- Closes the lower part of a hose tray on a drilling mast. Upright, the tray's open side faces forward and the hoses would fall out.
- Datum: the tray's lower end. The tray is 244 mm wide outside, with walls 62 high.
- Hoses enter at that end and fill the lowest 46 mm.
- From 311 up the tray, a drag chain's bracket rises above the walls.
- A rubber pad under the cover guards the hoses at its upper edge. It is held by four M6 bolts, 140 apart across the tray, at 235 and 280.
- Three stiffening ribs will cross the outside, at 95, 210 and 305.
- Rain and mud. 40 a year.

A flat sheet on the tray's walls does most of the work. It is 3 mm S235, 244 mm wide, flush with the tray's outside so that it can be welded along both edges.

It ends at 305, which is 6 mm short of where the bracket rises above the walls. At the lower end the sheet is folded down by 15 mm inside to narrow the mouth. That leaves 47 mm of height for hoses that need 46.

The fold has a 3 mm inside radius, so the lip stands 4 mm off the tray's end and the sheet still lies flat on the walls.

Four 6.6 mm holes take the pad's bolts. Outline and holes are laser-cut, then one bend shapes it.

The lip's edge is fully round, to a radius of 1.5 mm. It lies only 1 mm from the hoses, which lean towards it when the mast is upright, and a square edge can chafe them through. It is ground before the sheet is bent.

The model, in OpenSCAD:

```openscad
// Tray cover.
//
// y runs up the tray, whose lower end lies at y = 1190. z points out of the tray, from the top of its walls.

$fn = 96;
eps = 0.01;

TRAY_T = 3;
BEND_R = 3;  // inside of the bend
TRAY_HALF = 122;
TRAY_S = [1190, 1810];

function grid(us, vs) = [for (u = us, v = vs) [u, v]];

HOSE_PAD_BOLTS = grid([-70, 70], [1425, 1470]);

TRAY_RIB_SS = [1285, 1400, 1495];

LIP_Y = TRAY_S[0] - 4;  // inner face of the lip
LIP_Z = -15;
LIP_R = TRAY_T / 2 - 0.01;  // full round for the hoses; the fillets need a sliver of flat between them

// Points on an arc about c, from angle a to angle b.
function arc(c, r, a, b, steps = $fn / 4) =
    [for (i = [0:steps]) let (w = a + (b - a) * i / steps) c + r * [cos(w), sin(w)]];

module holes(d, points) {
    for (p = points)
        translate([p[0], p[1], -eps])
            cylinder(d = d, h = TRAY_T + 2 * eps);
}

// The folded sheet in section, as (y, z).
module section() {
    bend = [LIP_Y + BEND_R, -BEND_R];
    end = TRAY_RIB_SS[2];
    polygon(concat(
        [[end, 0], [end, TRAY_T]],
        arc(bend, BEND_R + TRAY_T, 90, 180),
        arc([LIP_Y - TRAY_T + LIP_R, LIP_Z + LIP_R], LIP_R, 180, 270),
        arc([LIP_Y - LIP_R, LIP_Z + LIP_R], LIP_R, 270, 360),
        arc(bend, BEND_R, 180, 90)
    ));
}

module tray_cover() {
    difference() {
        rotate([90, 0, 90])
            linear_extrude(2 * TRAY_HALF, center = true)
                section();
        holes(6.6, HOSE_PAD_BOLTS);
    }
}

tray_cover();
```
